- Fills the gap between a track wheel's bearing and the leg of its support beam, one on each side of every wheel, and passes on the bolt's clamp.
- From the bearing's face to the leg: 14.2 mm, which closes as the bolt is tightened.
- Bearing inner ring: 20 mm bore, 28.6 mm outside. Only this ring may be touched.
- A 20 mm axle sticks out 13 mm from the bearing's face and must not take the clamp.
- The leg is mild steel with a 13 mm hole or, at the front wheel, a slot 13 mm wide.
- The turning wheel surrounds the gap with a bore of at least 40.7 mm.
- M12 bolt, about 40 kN of clamp. Mud and water.
- 6,000 a year.

The slot decides the shape. A plain 26 mm sleeve would rest on only about 130 mm² beside it, and 40 kN would press the mild steel leg at about 310 MPa, beyond its yield. A 34 mm collar rests on about 400 mm² and brings that down to 100 MPa. It still clears the wheel's bore by more than 3 mm all round.

Toward the bearing the spacer narrows to a 26 mm neck, 10 mm long, which stays on the 28.6 mm inner ring. With its 4 mm collar the spacer is 14 mm long. That is 1 mm more than the axle's end, so the clamp goes through the ring and not into the axle's tip.

The 20.24 mm bore slips over the axle. At the neck's chamfered end the clamp makes about 225 MPa, which drawn 11SMnPb30 bar carries. At 6,000 a year this quick-cutting steel suits a bar lathe; zinc plating follows.

The part in CadQuery (millimetres):

```python
"""Wheel spacer."""

import cadquery as cq

SPACER, SPACER_D, SPACER_BORE = (34, 4, 10), 26, 20.24  # collar diameter, collar, neck; it spreads the bolt's clamp over the beam's slot


def turned(profile):
    """A round piece from its half section (radius, z)."""
    return cq.Workplane("XZ").polyline(profile).close().revolve(360, (0, 0), (0, 1))


def sleeve_outside(size, d):
    """A collar, and a journal or neck of diameter d."""
    r, collar = size[0] / 2, size[1]
    return [(r, 0), (r, collar), (d / 2, collar), (d / 2, collar + size[2] - 0.4), (d / 2 - 0.4, collar + size[2])]


outside = sleeve_outside(SPACER, SPACER_D)
bore = SPACER_BORE

result = turned(outside + [(bore / 2, outside[-1][1]), (bore / 2, 0)])
```
